The white front of an indoor robot is made of two 3 mm ABS shells that meet edge to edge, 293 mm above the floor, at the back of a curved scanning slot. Measured round the outline from the nose, the slot is 75 mm deep at 0, 72 at 100, 56 at 200, 21 at 300, 5 at 395 and nothing at 425; the side joint is at 431. On one side, from 60 mm round to the side joint, the two shells must be tied together from behind, and keep 2.5 mm air holes at 6 mm pitch open near the nose. A hand may press on one shell with 100 N. We build 200 robots a year.

The joint runs along a surface that curves both ways and changes from a deep recess to a plain wall. A folded strip would not follow it, and a mould for 200 a year would not pay. The strap is therefore printed in PA12 powder, whose open skin also takes adhesive well.

It is 2.5 mm thick in its upright sections, some 2.2 mm square to the wall where the slot runs out fastest, and reaches 14 mm past the seam on each shell, measured along the wall. Over a length of at least 280 mm each lap has some 3,900 mm², so 100 N along the wall shears the bond with under 0.03 MPa. A hand that presses one shell inward is the harder case, as it pulls the strap off the other shell. With 100 N on the middle of one lap, over a hand's width of 80 mm, the other lap bears 100 / (80 x 14) + 6 x 100 x 14 / (80 x 14²) = 0.6 MPa of pull at the seam. A structural acrylic adhesive holds several MPa on ABS.

The bonding face follows the shells' inner face at a distance of 0.18 mm, which leaves room for an even film of adhesive. Holes of 3.3 mm surround the 2.5 mm air holes, so a small error in placing does not close them. The strap starts at 58 mm round (STRAP_WAY), as an end at 60 would leave a web of only 0.1 to 0.6 mm beside the first holes, too thin to print. At 58 the web is 1.5 mm, and the next holes toward the nose stay clear of the strap. The strap stops 3 mm short of the middle of the side joint, clear of the rear cover.

CAD program (CadQuery, mm):

```python
"""Seam strap."""

import math
import cadquery as cq

BASE_R = 279.5
HALF_WIDTH = 254
SIDE_DRAFT = 3  # the flattened sides lean in from the side joint, for the forming tools
BLEND_R = 180  # between a side and the round front or rear
SKIN = 3  # wall of the formed covers
BELT_Z = 222
RIM_R, RIM_TOP = 15, 359.5  # round edge of the white covers
SLOT_ROWS = [(0, 75, 260, 264, 301, 305, 326), (100, 72, 260, 264, 301, 305, 326), (200, 56, 260, 265, 300, 304, 325),
             (300, 21, 261, 270, 294, 302, 320), (350, 11, 263, 274, 290, 299, 313), (395, 5, 268, 277, 287, 294, 303), (425, 0, 273, 280, 286, 291, 297)]
BROW_Z = 293
STRAP_LAP, STRAP_T, STRAP_WAY, STRAP_BOND = 14, 2.5, 58, 0.18  # the strap lies behind the seam at BROW_Z, laps both shells and ends between two columns of air holes
GRILLE_X, GRILLE_Z, GRILLE_PITCH, GRILLE_D = 57, 282, 6, 2.5  # air holes beside the scanner


def sin(degrees):
    return math.sin(math.radians(degrees))


def cos(degrees):
    return math.cos(math.radians(degrees))


BLEND_TURN = math.degrees(math.acos((HALF_WIDTH * cos(SIDE_DRAFT) - BLEND_R) / (BASE_R - BLEND_R)))
FRONT_TURN = 90 - SIDE_DRAFT - BLEND_TURN
FRONT_WAY, BLEND_WAY = BASE_R * math.radians(FRONT_TURN), BLEND_R * math.radians(BLEND_TURN)
SEAM_WAY = FRONT_WAY + BLEND_WAY + (BASE_R - BLEND_R) * sin(BLEND_TURN) + HALF_WIDTH * sin(SIDE_DRAFT)


def station(way):
    """A place on the base's outline, so far round from the middle of the front: +y points inward, z = 0 is the floor."""
    side, way = math.copysign(1, way), abs(way)
    first, second = math.degrees(min(way, FRONT_WAY) / BASE_R), math.degrees(min(max(way - FRONT_WAY, 0), BLEND_WAY) / BLEND_R)
    return (
        cq.Location((0, 0, 0), (0, 0, 1), side * first)
        * cq.Location((0, BLEND_R - BASE_R, 0), (0, 0, 1), side * second)
        * cq.Location((side * max(way - FRONT_WAY - BLEND_WAY, 0), -BLEND_R, 0))
    )


def slot_row(way):
    """Depth and heights of the scan slot, eased between its rows."""
    def between(at):
        at = min(abs(at), SLOT_ROWS[-1][0])
        a, b = next((a, b) for a, b in zip(SLOT_ROWS, SLOT_ROWS[1:]) if at <= b[0])
        return [u + (v - u) * (at - a[0]) / (b[0] - a[0]) for u, v in zip(a[1:], b[1:])]
    ease = min(25, max(SLOT_ROWS[-1][0] - abs(way), 0) / 3)
    return [sum(values) / 3 for values in zip(between(way - ease), between(way), between(way + ease))]


def cover_rib(way, wall, low):
    """The upright section of the front cover's face, from height low over the slot to the rim, drawn in by wall."""
    depth, lip, floor, ceiling, brow, upper = slot_row(way)
    brow_in = depth * 17 / (depth + 22)
    slant = (slot_row(way + 1)[0] - slot_row(way - 1)[0]) / 2 * BLEND_R / (BLEND_R - depth)
    depth += wall * (math.hypot(1, slant) - 1)  # the wall keeps its thickness where the slot runs out
    corners = [cq.Vector(0, y, z) for y, z in ((0, low), (0, lip), (depth, floor), (depth, ceiling), (brow_in, brow), (0, upper), (0, RIM_TOP - RIM_R))]
    legs = [b - a for a, b in zip(corners, corners[1:])]
    inward = [cq.Vector(0, leg.z, -leg.y).normalized() for leg in legs]
    edges, last = [], corners[0] + inward[0] * wall
    for corner, a, b, p, q in zip(corners[1:], legs, legs[1:], inward, inward[1:]):
        before, after = (leg * (1 / math.hypot(leg.Length / 11, 2.3)) for leg in (a, b))
        start, end = corner - before + p * wall, corner + after + q * wall
        edges += [cq.Edge.makeLine(last, start), cq.Edge.makeBezier([start, corner + (p + q) * (wall / (1 + p.dot(q))), end])]
        last = end
    rim = [cq.Vector(0, RIM_R - (RIM_R - wall) * cos(turn), RIM_TOP - RIM_R + (RIM_R - wall) * sin(turn)) for turn in (0, 40, 80)]
    return edges + [cq.Edge.makeLine(last, rim[0]), cq.Edge.makeThreePointArc(*rim)]


def cover_loft(section, count=41):
    """A solid through upright sections all round the front, to just behind the side joint."""
    ways = [(SEAM_WAY + 12) * (2 * k / (count - 1) - 1) for k in range(count)]
    return cq.Solid.makeLoft([section(way).moved(station(way)) for way in ways])


def height_param(rib, z):
    """How far along a rising rib, from 0 to 1, it reaches height z."""
    low, high = 0.0, 1.0
    for _ in range(40):
        middle = (low + high) / 2
        if rib.positionAt(middle).z < z:
            low = middle
        else:
            high = middle
    return (low + high) / 2


def strap_section(way):
    """A band on the white front's inner face, as far below the seam as above it."""
    rib = cq.Wire.assembleEdges(cover_rib(way, SKIN + STRAP_BOND, BELT_Z))
    seam = height_param(rib, BROW_Z)
    length = rib.Length()
    spots = [seam + STRAP_LAP * k / 6 / length for k in range(-6, 7)]
    near = [rib.positionAt(u) for u in spots]
    far = [point + rib.tangentAt(u).cross(cq.Vector(1, 0, 0)) * STRAP_T for point, u in zip(near, spots)]
    face, back = (cq.Edge.makeSpline(points, parameters=[float(k) for k in range(len(points))]) for points in (near, far))
    return cq.Wire.assembleEdges([face, cq.Edge.makeLine(near[-1], far[-1]), back, cq.Edge.makeLine(far[0], near[0])])


# the strap runs from STRAP_WAY to just before the side joint
beyond_end = cq.Workplane(cq.Plane(station(STRAP_WAY))).box(2 * BASE_R, 4 * BASE_R, 2 * RIM_TOP, centered=(False, True, True))
behind_joint = cq.Workplane("XY", origin=(0, -SKIN, 0)).box(4 * BASE_R, BASE_R, 2 * RIM_TOP, centered=(True, False, True))
air_holes = (
    cq.Workplane("XZ", origin=(GRILLE_X, 0, GRILLE_Z))
    .rarray(GRILLE_PITCH, GRILLE_PITCH, 7, 3)
    .circle(GRILLE_D / 2 + 0.4)
    .extrude(BASE_R)
)

result = (
    cq.Workplane(obj=cover_loft(strap_section))
    .intersect(beyond_end)
    .cut(behind_joint)
    .cut(air_holes)
)
```
